An electronics case has a lower channel and a cover that meet in a seam along each side. This part lies inside the seam and gives both sheets a thread. The case is opened for service. 4,000 a year.

Datum: the seam's height, and the case's rear edge.

- Both sheets are 1.5 mm thick, with 4.8 mm holes for M4 x 6 screws at 11.5, 140, 268.5 and 397 mm from the rear: 7.5 below the seam in the channel, 7.5 above it in the cover.
- The cover is lowered from above and stands 0.2 mm further out than the channel. A foam block under it passes between the two parts.
- The cover's underside is 14 mm above the seam; its inside bend radius is 1.5 mm.
- Room: 4.3 mm inwards from the channel's wall, 15 mm below the seam, and 0 to 416 mm from the rear.

A thread in the 1.5 mm sheets would hold two pitches. A separate strip 4 mm thick holds 5.7 and still fits the 4.3 mm of room.

It is sawn from 6061 strip, 25 x 4 mm, then bevelled, drilled and tapped. The section is constant, and with the same holes at both ends, one part serves left and right.

The height puts both rows of screws 5 mm from an edge. The top ends 12.5 mm above the seam, exactly where the cover's inside bend begins, so the strip never touches the radius.

Both long top edges have a 1.5 mm bevel. The outer one leads the cover over the strip, where there is only 0.2 mm of play; the inner one leads in the foam. At 407 mm the strip reaches 10 mm or more past the end screws.

The part in FreeCAD (millimetres):

```python
"""Side rail, drawn about its own middle: z = 0 is the seam's height, y = 0 is 204.25 mm from the case's rear edge.

SEAM_Z is the seam's height above the table that the case stands on.
"""

import FreeCAD as App
import Part
from FreeCAD import Vector

SEAM_Z = 106.5
SIDE_YS = [11.5 + 128.5 * i for i in range(4)]
COVER_SCREW_Z = SEAM_Z + 7.5
RAIL_SCREW_Z = SEAM_Z - 7.5
RAIL_T = 4
RAIL_H = 25
RAIL_L = 407
RAIL_LEAD = 1.5
RAIL_Y = (SIDE_YS[0] + SIDE_YS[-1]) / 2
RAIL_HOLES = [(y - RAIL_Y, z - SEAM_Z) for y in SIDE_YS for z in (RAIL_SCREW_Z, COVER_SCREW_Z)]

part = Part.makeBox(RAIL_T, RAIL_L, RAIL_H, Vector(-RAIL_T / 2, -RAIL_L / 2, -RAIL_H / 2))
top_edges = [
    e for e in part.Edges
    if abs(e.CenterOfMass.z - RAIL_H / 2) < 0.001 and abs(e.CenterOfMass.y) < 0.001
]
part = part.makeChamfer(RAIL_LEAD, top_edges)  # leads the cover and its foam block in
holes = [
    Part.makeCylinder(2, RAIL_T + 2, Vector(-RAIL_T / 2 - 1, y, z), Vector(1, 0, 0))
    for y, z in RAIL_HOLES
]
part = part.cut(holes)

result = part
Part.show(result)
```
